- Fixed axle for one gear in a small reducer; each unit has two the same, so 200,000 a year.
- Datum z = 0: top of a zinc post. The post has a reamed hole, 2.95 mm, 5.85 deep, which must hold the axle for good.
- The gear, bore 3.00 mm, hardened steel, turns on it from z 0.15 to 12.3 at most, at up to 300 rpm.
- A cover comes down over the free end: reamed seat 3.00 mm, mouth at z 12.45 or lower with a 0.3 chamfer, bottom at z 14.45. It must slide on by hand.
- Side load up to 75 N in a jam.
- Greased, -20 to 50 °C.

One plain diameter can do all three jobs. At 2.97 mm it is 0.02 tight in the post and 0.03 free in both gear and cover, so there is no step to turn and either end may go in first.

It is cut from 100Cr6 wire and pointed in a header, hardened and centreless ground. Grinding holds the hundredths that the fits depend on, and the hard surface suits a steel gear running on it.

The length is 20 mm: the full 5.85 mm in the post, and up to 0.3 mm short of the seat's bottom, so the cover never lands on the pin. Chamfers of 0.3 mm at both ends start the press and find the cover. If all 75 N acted in the middle of the 12.45 mm span, the bending stress would be 75 × 12.45/4/2.57 = 91 MPa, which is little for this steel.

The part in FreeCAD (millimetres):

```python
"""Gear pin. Here z = 0 is its lower end, 5.85 below the top of the post."""

import FreeCAD as App
import Part
from FreeCAD import Vector

PIN_BORE = 3
RUNNING_PLAY = 0.03
PIN_D = PIN_BORE - RUNNING_PLAY
PIN_L = 20
LEAD_IN = 0.3

pin = Part.makeCylinder(PIN_D / 2, PIN_L)
end_edges = [
    e
    for e in pin.Edges
    if isinstance(e.Curve, Part.Circle)
]
result = pin.makeChamfer(LEAD_IN, end_edges)

Part.show(result)
```
